The sprung drive carriage of a towing robot slides up and down on four upright columns, 1,200 a year. Each column stands on a steel foot with a flat top and a 16 mm bore, 10 mm deep and open below, where an M8 screw with a thick washer comes up. Taking the foot's top as zero, a ball bushing of 25 mm bore and 112 mm length travels with its lower end between 0 and 32 mm. A spring cap is seated at 208 mm and held by an M8 screw from above. Nothing else braces the upper end. When the carriage is lifted, it puts a tilting moment of about 40 N m on each column.

Ball bushings need a hard, true surface, so the column is cut from hardened and chromed 25 mm shafting, and only its foot is turned down.

The foot end has a spigot of 15.98 mm that finds the bore, and a shoulder that stands the rod upright. The spigot is 9.5 mm long, half a millimetre short of the bore, so the washer pulls on the foot and the shoulder closes. An M8 screw with about 18 kN of preload keeps a ring of 25 over 16 mm closed up to 18,000 x 4.4 mm = 79 N m, twice the tilting moment.

Bending is mild: 40 N m on a 25 mm section gives about 26 MPa.

The 25 mm length is 208 mm, which reaches the cap's seat. Both ends are tapped M8, 20 mm deep, and the top has a 1 mm chamfer to lead the bushing on.

CAD program (build123d, mm):

```python
"""Guide rod. Its spigot finds the bore in its foot; its shoulder stands it upright.
z is the height above the ground: the foot's top is at z = 64."""

from build123d import *

FLOOR_Z = 54
CARRIAGE_Z, CARRIAGE_T = 168, 10
CARRIAGE_TOP = CARRIAGE_Z + CARRIAGE_T
DROOP = 10
ROD_D = 25
ROD_TOP = 272
ROD_SPIGOT = 16
BUSHING_L = 112
BUSHING_TOP = CARRIAGE_TOP + 8
PITCH = {3: 0.5, 4: 0.7, 5: 0.8, 6: 1, 8: 1.25, 10: 1.5, 16: 2}
UP = (0, 0, 1)
DOWN = (0, 0, -1)


def at(x, y, z, way=UP):
    """A place whose z axis points the given way."""
    return Plane((x, y, z), x_dir=(0, 1, 0) if way[0] else (1, 0, 0), z_dir=way).location


def face_of(corners):
    face = Face(Wire.make_polygon([(*corner, 0) for corner in corners]))
    return face if face.normal_at().Z > 0 else -face


def tapped(places, d, depth):
    """Blind threads: the tap drill goes three pitches deeper, and ends in its point."""
    core, drilled = d - PITCH[d], depth + 3 * PITCH[d]
    cutter = Solid.revolve(Plane.XZ * face_of([(0, 0), (d / 2, 0), (d / 2, -depth), (core / 2, -depth), (core / 2, -drilled), (0, -drilled - 0.3 * core)]), 360, Axis.Z)
    with Locations(*places):
        add(cutter, mode=Mode.SUBTRACT)


def turned(*steps):
    """The half section of a round piece, from (diameter, z) corners; a third number chamfers that corner."""
    points = [Vector(step[0] / 2, step[1]) for step in steps]
    corners = []
    for k, (step, point) in enumerate(zip(steps, points)):
        beside = points[k - 1], points[(k + 1) % len(points)]
        corners += [point + (other - point).normalized() * step[2] for other in beside] if len(step) > 2 else [point]
    return Plane.XZ * face_of([(corner.X, corner.Y) for corner in corners])


ROD_FOOT_Z = BUSHING_TOP - BUSHING_L - DROOP

spigot, low = ROD_SPIGOT - 0.02, FLOOR_Z + 0.5
with BuildPart() as rod:
    revolve(turned((0, low), (spigot, low, 0.6), (spigot, ROD_FOOT_Z), (ROD_D, ROD_FOOT_Z), (ROD_D, ROD_TOP, 1), (0, ROD_TOP)), Axis.Z)
    tapped([at(0, 0, ROD_TOP), at(0, 0, low, DOWN)], 8, 20)

result = rod.part
```
